In a lobby robot's body, two upright 30 mm aluminium profiles stand with their centres 130 mm either side of the middle. This part spans their front faces and carries the electronics, which sit on its rear side between the profiles. Heights are from its own middle. A 1.05 kg computer with four M4 ears, 182 × 90 mm apart, is centred 130 mm below; it must come off toward the rear, with no access from the front. Two circuit boards on 10 mm standoffs have M3 holes 140 × 80 mm apart, centred 20 mm above, and 140 × 90 mm apart, centred 140 mm above. The profiles take M5 slot nuts at any height. A deck lies 275 mm below and a plate 257 mm above. The robot rolls over sills, so the boards should not shake. One per robot, 200 a year.

Everything mounts on one plane, so a single sheet will do: 2 mm aluminium 5052, laser-cut with all its holes and then bent twice. It is 290 mm wide, which covers both profiles, and 442 mm high.

A flat sheet of that size would drum between the profiles. The top and bottom edges are therefore bent forward into lips 18 mm deep, away from the boards. One lip alone has 2 × 18³ / 12 = 972 mm⁴ across the span, against 295 mm⁴ for the whole flat sheet.

Six 5.5 mm holes, three on each profile, take M5 screws from the front. The computer's four holes are 5.4 mm for clinch nuts, so its screws go in from behind and nobody has to hold a nut in front. Eight 4.2 mm holes take pressed standoffs for the boards. With the nuts and standoffs pressed in, the boards are fitted on the bench, and the computer follows from the rear.

The model, in OpenSCAD:

```openscad
// Electronics tray, drawn lying on its lips: y is up in the robot, z points to the rear, and the origin is the middle of the rear face.
// TRAY_Z, COMPUTER_Z, POWER_Z and JOINT_Z are heights above the floor.

$fn = 96;
eps = 0.01;

SIDES = [1, -1];
CLEAR_5 = 5.5;  // ISO 273 medium
POSTS = [[130, -80], [-130, -80], [130, 120], [-130, 120]];
SHEET_T = 2;
BEND_R = 2;
TRAY_Z = 505;
TRAY_W = 290;
TRAY_H = 440;
TRAY_LIP = 18;
TRAY_SCREWS = [-190, 0, 190];
COMPUTER_Z = 375;
COMPUTER_EARS = [182, 90];
CLINCH_HOLE = 5.4;
POWER_BOARD = [150, 90];
POWER_Z = 525;
JOINT_BOARD = [150, 100];
JOINT_Z = 645;

function grid(width, length, x = 0, y = 0) =
    [for (i = SIDES, j = SIDES) [x + i * width / 2, y + j * length / 2]];

TRAY_SPOTS = [for (side = SIDES, z = TRAY_SCREWS) [side * POSTS[0][0], z]];
COMPUTER_SCREWS = grid(COMPUTER_EARS[0], COMPUTER_EARS[1], 0, COMPUTER_Z - TRAY_Z);
BOARD_SCREWS = [
    for (board = [[POWER_BOARD, POWER_Z], [JOINT_BOARD, JOINT_Z]])
        each grid(board[0][0] - 10, board[0][1] - 10, 0, board[1] - TRAY_Z)
];

TRAY_HOLES = [[TRAY_SPOTS, CLEAR_5], [COMPUTER_SCREWS, CLINCH_HOLE], [BOARD_SCREWS, 4.2]];

// Area under one skin of the sheet, with radius r about the bend centres.
module skin(r, bottom) {
    bend_y = TRAY_H / 2 - SHEET_T / 2 - BEND_R;
    bend_z = -SHEET_T - BEND_R;
    hull() {
        for (side = SIDES)
            translate([side * bend_y, bend_z])
                circle(r);
        translate([-bend_y - r, bottom])
            square([2 * (bend_y + r), bend_z - bottom]);
    }
}

// Sheet bent along x.
module bent_strip(width) {
    rotate([90, 0, 90])
        linear_extrude(width, center = true)
            difference() {
                skin(BEND_R + SHEET_T, -TRAY_LIP);
                skin(BEND_R, -TRAY_LIP - eps);
            }
}

module tray() {
    difference() {
        bent_strip(TRAY_W);
        for (holes = TRAY_HOLES, spot = holes[0])
            translate([spot[0], spot[1], -SHEET_T - eps])
                cylinder(d = holes[1], h = SHEET_T + 2 * eps);
    }
}

tray();
```
